Three pivots in a small drawing arm each join an upper link to a lower one. The upper link must be held fast, while the lower one turns freely without wobble. Thirty of these bushes are needed a year.
- An M3 screw passes down through the upper link, the bush, a plain washer and a lock nut. The nut should simply be drawn tight.
- The lower link is 3 mm thick, with a reamed 5 mm bore.
- It runs between two greased nylon washers, 11 mm across, 5.3 mm in the bore and 0.5 mm thick.
- A curved spring washer below them gives 5.5 N when it has 0.5 mm of height.
- The pen can tilt the lower link against the upper one with 26 N mm.
- The links may swell a little in damp rooms.

Clamping and turning have to be kept apart, so the bush takes the screw's full force and the lower link never feels it. Its journal is 3 + 2 × 0.5 + 0.5 = 4.5 mm long: the link, both nylon washers and the room for the spring. However hard the nut is drawn, the spring keeps its 5.5 N.

The flange is 11 mm across, like the washers. The spring holds the link against it up to 5.5 N × 5.5 mm = 30 N mm, over the 26 that the pen can apply. It is 0.8 mm thick.

The journal is 4.95 mm, which leaves 0.05 mm in the reamed bore. A 3.1 mm hole for the screw leaves a wall of 0.9 mm. Free-cutting brass turns cleanly and runs well in the link. Journal, flange and bore are turned in one chucking, so they are true to each other. Chamfers of 0.3 mm help the screw and the link on.

The model, in CadQuery:

```python
"""Pivot bush. Stands on its flange here, and hangs from it in the robot."""

import cadquery as cq

sheet = 3  # thickness of the links, which are white-faced MDF
lead_in = 0.3  # chamfer at the mouths of holes
pivot_hole = 3.1
link_bore, bush_clearance = 5, 0.05
flange_d, flange_thickness = 11, 0.8
washer_thickness = 0.5
spring_room = 0.5
journal_d, journal_length = link_bore - bush_clearance, sheet + 2 * washer_thickness + spring_room


def with_lead_in(d):
    """The sizes of a countersunk hole whose mouth is broken by the lead-in."""
    return {"diameter": d, "cskDiameter": d + 2 * lead_in, "cskAngle": 90}


bush = (
    cq.Workplane("XY")
    .circle(flange_d / 2)
    .extrude(flange_thickness)
    .faces(">Z")
    .workplane()
    .circle(journal_d / 2)
    .extrude(journal_length)
    .faces(">Z")
    .edges()
    .chamfer(lead_in)
    .faces("<Z")
    .workplane()
    .cskHole(**with_lead_in(pivot_hole))
)

result = bush
```
